Needed: the hard stop for the upright axis of a large robot arm. It hangs from the turning frame and meets a fixed lug if the controller fails.

- Socket in the frame: 40 mm bore, 70 mm deep, open downward at 384 mm above the floor and 268 mm from the axis.
- The lug's top is at 304 mm. It stands on a wider root with its top at 261 mm, which the pin must pass over.
- An M12 screw comes through the frame from the side, 40 mm above the socket's mouth, and must hold the pin up.
- The drive can push with 12 kN m at its peak. The pin should stand that, but in a harder crash it must give way before the socket does.
- It must be replaceable from below. The base's top, at about 240 mm, is in the way all round but for one notch, whose floor is at 182 mm; there the pin can drop 84 mm.

The drive's peak gives 12,000 / 0.268 = 45 kN at the pin. The lug can touch it from 80 to 112 mm below the socket, so the bending moment is 5.0 kN m at worst. At 39.94 mm diameter that is about 800 MPa at the skin, over the yield of quenched and tempered 42CrMo4, which is 650 MPa at this thickness. A round bar folds only at some 1.7 times its yield moment, so the pin takes the drive's peak with a slight set at most. It bends in a harder crash, which spares the frame.

It is a plain turned piece, 188 mm long: 70 mm in the socket and 118 mm below. Its end is at 266 mm, 5 mm above the lug's root. Below the socket it thickens to 42 mm, and both ends are tapered.

The M12 cross thread is blind and 40 mm up inside the socket, away from the section that bends.

The part in FreeCAD (millimetres):

```python
"""Stop pin. z = 0 is at the socket's mouth, 384 above the floor, and z points down."""

import math
import FreeCAD as App
import Part
from FreeCAD import Vector

M12_PITCH = 1.75
M12_CORE = 10.2

STOP_SOCKET_D = 40
STOP_SOCKET = 70
STOP_PIN = [(0, -STOP_SOCKET), (19, -STOP_SOCKET), (19.97, 1 - STOP_SOCKET), (19.97, 1), (21, 3), (21, 112), (17, 118), (0, 118)]
STOP_SCREW_RISE = 40


def turned(points):
    """A solid turned about Z from (radius, z) corners."""
    corners = [Vector(r, 0, z) for r, z in points]
    profile = Part.Face(Part.makePolygon(corners + corners[:1]))
    return profile.revolve(Vector(0, 0, 0), Vector(0, 0, 1), 360)


def tapped_cut(size, pitch, core, length):
    """A tapped hole going down from z = 0, with its drill point."""
    r = core / 2
    depth = length + 2 * pitch
    point = r / math.tan(math.radians(59))
    return turned([(0, -depth - point), (r, -depth), (r, -length), (size / 2, -length), (size / 2, 0), (0, 0)])


blank = turned(STOP_PIN)

# the tapped hole opens towards -Y
hole = tapped_cut(12, M12_PITCH, M12_CORE, 26)
hole.Placement = App.Placement(Vector(0, -STOP_SOCKET_D / 2, -STOP_SCREW_RISE), App.Rotation(Vector(1, 0, 0), 90))

result = blank.cut(hole)
Part.show(result)
```
